The piece adjusts the main bearings of a robot joint and closes one end of its gear stage.
- Seat: a flat shoulder in an iron housing, in a 144.96 mm bore whose corner has a 0.4 mm radius. The shoulder's inner edge is at 131.4 mm.
- On it presses the back of a bearing outer ring, 145 mm outside and 125 mm bore.
- Its other face guides the ends of forty 6 mm pins on a 66 mm radius, and the rim of a disc of up to 128.5 mm diameter that orbits by 1.25 mm.
- A carrier of 120.4 mm diameter turns inside it.
- The bearings want an interference of 0.02 mm, about 4.5 kN of preload. The gap to fill is near 1 mm and is gauged for each unit.
- The end play of pins and disc must not change with the adjustment.
- 5,000 a year; greased.

Preload here hangs on hundredths of a millimetre, which stacked tolerances cannot give. A shim in grades of 0.005 mm can: it is chosen 0.02 mm thicker than the gauged gap. The middle grade is 1 mm.

It lies directly on the housing's shoulder, under the bearing ring. A thicker grade therefore moves the ring and leaves the face towards pins and disc where it was, so their end play stays the same.

The outside is 144 mm. Laid in centrally, that leaves 0.48 mm a side in the bore, only 0.08 mm more than the 0.4 mm corner radius. Nothing centres the shim, so a square edge could ride up on the radius, and it would sit crooked. Both outer edges therefore have a 0.45 mm chamfer, which clears the radius even where the shim touches the bore, whichever way up it is laid in. The bore is 125 mm, the same as the bearing ring's, so it covers the pin ends and reaches under the disc's rim, with 2.3 mm to the turning carrier, or 1.8 mm on one side if the shim lies against the housing.

Hard spring steel strip resists the rubbing disc. It is blanked, chamfered and ground, and the chamfers are 0.45 mm after grinding.

The model, in CadQuery:

```python
"""Main shim. It lies on the housing's shoulder, where it guides the pins and a disc, so its grade leaves their end play alone."""

import cadquery as cq

MAIN_BORE = 125
MAIN_SHIM_D, MAIN_SHIM_T = 144, 1  # under the bearing's outer ring; ground in grades of 0.005
MAIN_SHIM_CHAMFER = 0.45  # after grinding; clears the 0.4 radius in the seat's corner even where the shim touches the bore
d = MAIN_SHIM_D
bore = MAIN_BORE
thickness = MAIN_SHIM_T

ring = (
    cq.Workplane("XY")
    .circle(d / 2)
    .circle(bore / 2)
    .extrude(thickness)
    .edges(cq.selectors.RadiusNthSelector(-1))
    .chamfer(MAIN_SHIM_CHAMFER)  # both outer edges
)

result = ring
```
